A robotic mower drives nose first into its dock to charge. This part closes the front of the body and carries the two charging contacts. Millimetres; x forward from the rear axle, y left, z up from the ground.
- It fills an opening in the body with corners at y, z of (±76, 78), (±106, 90), (±113, 101), (±96, 127), (±80, 133), (±42, 137) and (0, 138), the outer three on each side rounded by 7, flush with the body's curved front, which is at about x 525 in the middle.
- The dock's tongue needs a mouth at least 140 wide and 9 high, centred on z 108.
- Contacts fasten at y ±28, z 108 on a face at x 504, through sleeves 5 across and 2.5 long.
- Two screws from below hold it to the chassis, at (490, ±62), under a face at z 110.
- A caster turns below, within 65 of x 477 and up to z 92.
- It goes in from the front, after the body. Outdoors; 20,000 a year.

Everything here faces forward: the skin, the slot and the way in. So I mould it in PP with the mould opening along x, and it needs no slides.

The skin is 3 mm, or 2.1 mm in the sunk band over the slot, and stands 0.6 mm inside the opening all round. The slot is drawn 158 × 11 mm at x 535, ahead of the skin, so its mouth is 10.6 mm high in the middle. It narrows by 1 degree a side to its back at x 504, where it is still almost 10 mm high. Its back wall is 2.5 mm, the length of the contact sleeves, so the contact screws clamp on metal and not on plastic. The sleeve holes are 5.15 mm.

Two tabs, 14 mm wide and about 3 mm thick, reach back under the chassis. Their screw holes are open to the rear. A fork like that comes out of the mould along x and forgives small errors in depth at assembly.

The lower edge arches up to z 99 over the caster, 7 mm above its arm.

CAD program (build123d, mm):

```python
"""Nose insert."""

import math
from functools import cache
from build123d import *

WALL = 3
SEAM = 0.6
SIDES = [(-53, 0, 60, 0, -50, 0, 125), (-53, -70, 60, 0, -50, -70, 125), (-53, -125, 60, 0, -50, -125, 125), (-52, -153, 60, 0, -49, -152, 125),
         (-47, -167, 60, 0, -45, -164, 125), (-33, -171, 60, 0, -33, -168, 125), (0, -173, 58, 0, 0, -168, 125), (52, -183, 55, 1, 52, -168, 125),
         (105, -205, 54, 4, 108, -171, 130), (150, -229, 58, 4, 155, -189, 150), (210, -246, 65, 3, 210, -209, 158), (275, -247, 67, 3, 270, -218, 152),
         (335, -237, 68, 2, 330, -220, 142), (385, -223, 72, 1.5, 380, -212, 134), (425, -210, 90, 1, 423, -204, 135), (452, -200, 116, 0, 451, -197, 140),
         (469, -187, 130, 0, 466, -185, 148), (483, -161, 142, 0, 479, -159, 158), (507, -115, 158, 0, 499, -113, 174), (526, -62, 170, 0, 511, -61, 186),
         (534, 0, 174, 0, 516, 0, 190),
         (526, 62, 170, 0, 511, 61, 186), (507, 115, 158, 0, 499, 113, 174), (483, 161, 142, 0, 479, 159, 158), (469, 187, 130, 0, 466, 185, 148),
         (452, 200, 116, 0, 451, 197, 140), (425, 207, 90, 1, 423, 202, 135), (385, 211, 72, 1.5, 382, 204, 140), (335, 212, 68, 2, 333, 202, 152),
         (275, 211, 67, 3, 275, 196, 170), (210, 204, 65, 3, 210, 186, 175), (150, 192, 58, 3, 152, 173, 165), (105, 180, 54, 3, 106, 164, 130),
         (52, 169, 55, 1, 52, 160, 125), (0, 164, 58, 0, 0, 160, 125), (-33, 163, 60, 0, -33, 160, 125), (-47, 159, 60, 0, -45, 156, 125),
         (-52, 145, 60, 0, -49, 144, 125), (-53, 118, 60, 0, -50, 118, 125), (-53, 66, 60, 0, -50, 66, 125)]
FOOT_Z, SKY_Z = 20, 300
NOSE = [(-76, 78), (-106, 90), (-113, 101), (-96, 127), (-80, 133), (-42, 137), (0, 138)]
CASTER_ARCH = [(-96, 50), (-84, 70), (-66, 99), (0, 99)]
NOSE_FRAME, SLOT_BROW = (4.5, 0.9), (104, 6)  # the band sunk into the body round this part: width (not used here), depth; the band over the slot, sunk as deep: length, height
SLOT_HALF, SLOT_Z, SLOT_HIGH, SLOT_BACK = 79, 108, 11, 504
CASTER_ROOF_Z = 110
INSERT_SCREWS = [(490, -62), (490, 62)]
CLEAR = 4.6
CONTACT_Y = 28


def inward(points):
    """The level unit vectors that point into an anticlockwise ring of points."""
    flat = [Vector(p[0], p[1]) for p in points]
    ways = [(b - a).normalized() * (c - b).length + (c - b).normalized() * (b - a).length for a, b, c in zip(flat[-1:] + flat, flat, flat[1:] + flat[:1])]
    return [Vector(-w.Y, w.X).normalized() for w in ways]


def girdle(rings, joints):
    """A solid through closed rings of points, one above another; the first and the last are level. Its patches meet at the points numbered in joints."""
    steps = [0.0]
    for a, b in zip(rings[0], rings[0][1:] + rings[0][:1]):
        steps.append(steps[-1] + (b - a).length)

    def belt(ring):
        whole, closed = Edge.make_spline(ring, periodic=True, parameters=steps), ring + ring[:1]
        return [Edge.make_spline(closed[a:b + 1], [whole.tangent_at(closed[a]), whole.tangent_at(closed[b])], parameters=steps[a:b + 1], scale=False)
                for a, b in zip(joints, joints[1:] + [len(ring)])]

    belts = [belt(ring) for ring in rings]
    patches = [Face.make_surface_from_curves(*pair) for low, high in zip(belts, belts[1:]) for pair in zip(low, high)]
    return Solid(Shell(patches + [Face(Wire(belts[0])), Face(Wire(belts[-1]))])).fix()


@cache
def within_sides(inset=0.0):
    rings = [[], [], [], [], []]
    for (x, y, step, ledge, *top), way in zip(SIDES, inward(SIDES)):
        foot, top = Vector(x, y, FOOT_Z), Vector(*top)
        lean = 0.03 * (step - FOOT_Z) if ledge else ((top - foot).dot(way)) * (step - FOOT_Z) / (top.Z - FOOT_Z)
        lip = Vector(x, y, step - inset / 2) + way * lean
        thick = inset * math.hypot(1, (top - lip).dot(way) / (top.Z - step))
        points = (foot + way * inset, lip + way * inset, lip + way * (ledge + thick + 0.3) + Vector(0, 0, 3), top + way * thick,
                  Vector(top.X, top.Y, SKY_Z) + way * (thick + 0.03 * (SKY_Z - top.Z)))
        for ring, point in zip(rings, points):
            ring.append(point)
    return girdle(rings, [0, 3, 7, 11, 15, 17, 23, 25, 29, 33, 37])


def arched(half):
    """A whole outline across the mower from its right half, given as y, z; points on the centre line stand once."""
    return list(half) + [(-y, z) for y, z in half[::-1] if y]


def peg(d, z0, z1, at=(0, 0), draft=1.0):
    """A boss or a core pin: d across at z0, narrowing toward z1 by its draft."""
    high, base = abs(z1 - z0), Plane((*at, z0), x_dir=(1, 0, 0), z_dir=(0, 0, z1 - z0))
    return Solid.make_cone(d / 2, d / 2 - high * math.tan(math.radians(draft)), high, base) if draft else Solid.make_cylinder(d / 2, high, base)


def bore(d, z0, z1, at=(0, 0)):
    return peg(d, z0, z1, at, 0)


def outline(points, radius=0.0):
    face = Face(Wire.make_polygon([(*p, 0) for p in points]))
    return face.fillet_2d(radius, face.vertices()) if radius else face


def panel_of(at, size, radius, grown=0.0):
    """A rectangle with round corners."""
    x, y = size[0] / 2 + grown, size[1] / 2 + grown
    return outline([(at[0] + i * x, at[1] + j * y) for i, j in ((-1, -1), (1, -1), (1, 1), (-1, 1))], radius + grown)


def wrap(circles, grown=0.0):
    """The outline of a belt round circles (x, y, r), listed anticlockwise."""
    circles = [(x, y, r + grown) for x, y, r in circles]
    spot = lambda c, a: Vector(c[0] + c[2] * math.cos(a), c[1] + c[2] * math.sin(a))
    pairs = list(zip(circles, circles[1:] + circles[:1]))
    ways = [math.atan2(b[1] - a[1], b[0] - a[0]) - math.acos((a[2] - b[2]) / math.hypot(b[0] - a[0], b[1] - a[1])) for a, b in pairs]
    edges = []
    for (a, b), before, way in zip(pairs, ways[-1:] + ways, ways):
        edges += [Edge.make_three_point_arc(spot(a, before), spot(a, before + (way - before) % math.tau / 2), spot(a, way)), Edge.make_line(spot(a, way), spot(b, way))]
    return Face(Wire(edges))


def drafted(face, z0, z1, draft=1.0):
    """The outline at z0, drawn to z1 and narrowing by its draft."""
    face = face.moved(Location((0, 0, z0)))
    face = face if face.normal_at().Z * (z1 - z0) > 0 else -face
    straight = Solid.extrude(face, (0, 0, z1 - z0))
    if not draft:
        return straight
    return straight.draft([f for f in straight.faces() if abs(f.normal_at().Z) < 0.5], Plane((0, 0, z0), z_dir=(0, 0, z1 - z0)), draft)


def nose_opening(grown=0.0):
    with BuildPart() as opening:
        with BuildSketch(Plane.YZ.offset(484)) as sketch:
            Polygon(*arched(NOSE), align=None)
            fillet(sketch.vertices().filter_by(lambda v: abs(v.X) > 90), 7)
            if grown:
                offset(amount=grown)
        extrude(amount=90)
    return opening.part


@cache
def insert_form():
    """Pulled forward: the hollow lies behind the nose's skin."""
    slot = lambda grown: panel_of((0, SLOT_Z), (2 * SLOT_HALF, SLOT_HIGH), 2, grown)
    ahead = lambda solid: Plane.YZ.location * solid
    with BuildPart() as outer:
        add(within_sides())
        add(nose_opening(-SEAM), mode=Mode.INTERSECT)
        add(ahead(drafted(outline(arched([(-100, 10), *CASTER_ARCH])), 480, 580, 0)), mode=Mode.SUBTRACT)
        add(ahead(drafted(slot(0), 535, SLOT_BACK)), mode=Mode.SUBTRACT)
        brow = panel_of((0, SLOT_Z + SLOT_HIGH / 2), (SLOT_BROW[0], 2 * SLOT_BROW[1]), 4)
        add(ahead(drafted(brow, 535, SLOT_BACK)) - within_sides(NOSE_FRAME[1]), mode=Mode.SUBTRACT)
        add([ahead(bore(5.15, SLOT_BACK + 1, SLOT_BACK - 4, (y, SLOT_Z))) for y in (-CONTACT_Y, CONTACT_Y)], mode=Mode.SUBTRACT)
    with BuildPart() as hollow:
        add(within_sides(WALL))
        add(ahead(drafted(slot(2.4), 535, SLOT_BACK - 2.5)), mode=Mode.SUBTRACT)
        # Two forked tabs that screw under the chassis
        for x, y in INSERT_SCREWS:
            add(ahead(drafted(panel_of((y, CASTER_ROOF_Z - WALL / 2), (14, WALL + 0.2), 0), SLOT_BACK - 2, x - 5, 0.55)), mode=Mode.SUBTRACT)
            add(drafted(wrap([(x, y, CLEAR / 2), (x - 8, y, CLEAR / 2 + 0.2)]), CASTER_ROOF_Z - 4, CASTER_ROOF_Z + 1, 0))
    return outer.part, hollow.part


outer, hollow = insert_form()
with BuildPart() as insert:
    add(outer)
    add(hollow, mode=Mode.SUBTRACT)

result = insert.part
```
